Two angular-contact bearings, 20 × 32 × 7 mm, carry a short shaft in a robot's wrist. They are a matched pair and get their preload when their rings are clamped, but they have to stand apart to hold the shaft straight.

Keep the inner rings apart. From the first bearing's face, taken as datum, the second begins 13 mm along the 20 mm shaft. The inner rings are about 23.8 mm outside. A separate tube with a 29 mm bore keeps the outer rings apart and stands still while your part turns. The stack is clamped from the shaft's end. The shaft turns with the last joint, up to 600°/s, in grease. 1,500 a year.

The preload survives only if both pairs of rings stand equally far apart. So the length matters more than any other size: this tube is ground to 13 mm together with the outer one, and the two stay a pair.

It is turned from C45 tube. The outside is 23.5 mm, so it bears on the inner ring only and keeps 2.75 mm from the standing tube round it. The bore is 20.5 mm, which slides over the shaft with a quarter of a millimetre all round; the clamped end faces hold it, so it needs no fit. That leaves a wall of 1.5 mm.

Small chamfers of 0.3 mm on the outer edges keep burrs there off the faces that touch the bearings. The bore's edges border the same faces, and if they were sharp, a burr on them could still hold a ring off and upset the preload: they are broken by 0.1 mm after grinding.

The part in OpenSCAD (millimetres):

```openscad
// Cross spacer.

$fn = 96;

SHIM = 0.5;  // as drawn; the fitter picks each from 0.3 to 0.7 in steps of 0.02: first those that set a mesh, then those that nip a bearing stack by 0.02
CROSS_BEARING = [20, 32, 7];
CROSS_ABUTMENT = 23.5;

J5_RING_Y = -80;
TRUNNION_END = J5_RING_Y + SHIM;
CROSS_BEARING_Y = [-52, TRUNNION_END + SHIM + CROSS_BEARING[2]];
CROSS_SPACING = CROSS_BEARING_Y[0] - CROSS_BEARING[2] - CROSS_BEARING_Y[1];

// A tube. The bore's edges are broken after the ends are ground.
module spacer(outside, bore, length) {
    rotate_extrude()
        polygon([
            [outside / 2 - 0.3, 0],
            [outside / 2, 0.3],
            [outside / 2, length - 0.3],
            [outside / 2 - 0.3, length],
            [bore / 2 + 0.1, length],
            [bore / 2, length - 0.1],
            [bore / 2, 0.1],
            [bore / 2 + 0.1, 0]
        ]);
}

spacer(CROSS_ABUTMENT, 20.5, CROSS_SPACING);
```
